- Job: holds the bearing at the idle end of a robot vacuum's brush roller, which turns at 1,270 rpm.
- All distances run outward from the roller's end face, along its axis.
- A felt washer fills 0 to 2 mm.
- Sintered bush, 8 outside and 4 long, from 2 to 6 mm; the cap must grip it.
- The roller's 4 mm pin runs in that bush. Its head, 6.8 across, turns between 6.1 and 7.2 mm.
- The housing's wall, from 7 to 8.6 mm, has an arch of 6.05 radius, open below.
- A removable guard supports the cap 6 mm below the axis, from 8.2 to 10.2 mm, and stops it endways at 11.2 mm.
- A jam can put 13 N on this end.
- Hair and dust all round; owners lift the roller out by hand.
- Yearly need: 100,000.

Hair must not reach the bearing, so the cap is a cup, closed at its outer end and open only toward the felt. It is moulded in ABS, drawn along the axis.

The bush sits in a straight bore of 7.96 mm, a press of 0.04, with 2 mm of wall round it. A jam's 13 N on the bush's 4 × 4 mm is 0.8 MPa, which is light. Behind it the bore steps down to 7.5 mm, which leaves the 6.8 mm pin head free to turn. The room ends 2.2 mm beyond the head, under a 1.6 mm end wall.

Outside, the cap is 12 mm across at its mouth and tapers by 1 degree. At the housing's wall it measures about 11.8, so it fits into the 12.1 mm arch with 0.15 mm to spare at each side. It is 9 mm long and stops 0.2 mm short of the guard.

CAD program (build123d, mm):

```python
"""Roller end cap. It lies along z, which points outward from the roller's middle; the roller's end face is at z = 66."""

import math
from build123d import *

DRAFT = 0.6
PRESS = 0.04
ROLLER_L = 132


def disc(d, *at):
    with BuildSketch() as s:
        with Locations(*(at or [(0, 0)])):
            Circle(d / 2)
    return s.sketch


def prism(sketch, z0, z1, draft=DRAFT):
    """The sketch at z0, narrowing by the draft on its way to z1."""
    way = Vector(0, 0, math.copysign(1, z1 - z0))
    solids = extrude(Pos(0, 0, z0) * sketch, abs(z1 - z0), dir=way, mode=Mode.PRIVATE).solids()
    if draft:
        solids = [s.draft(s.faces() - s.faces().filter_by(Plane.XY), Plane((0, 0, z0), z_dir=way), draft) for s in solids]
    return Part(solids)


def pad(sketch, z0, z1, draft=DRAFT):
    add(prism(sketch, z0, z1, draft))


def take(*solids):
    add(list(solids), mode=Mode.SUBTRACT)


start = ROLLER_L / 2 + 2
with BuildPart() as cap:
    pad(disc(12), start, start + 9, 1)
    take(prism(disc(8 - PRESS), start, start + 4, 0), prism(disc(7.5), start + 4, start + 7.4, 3))

result = cap.part
```
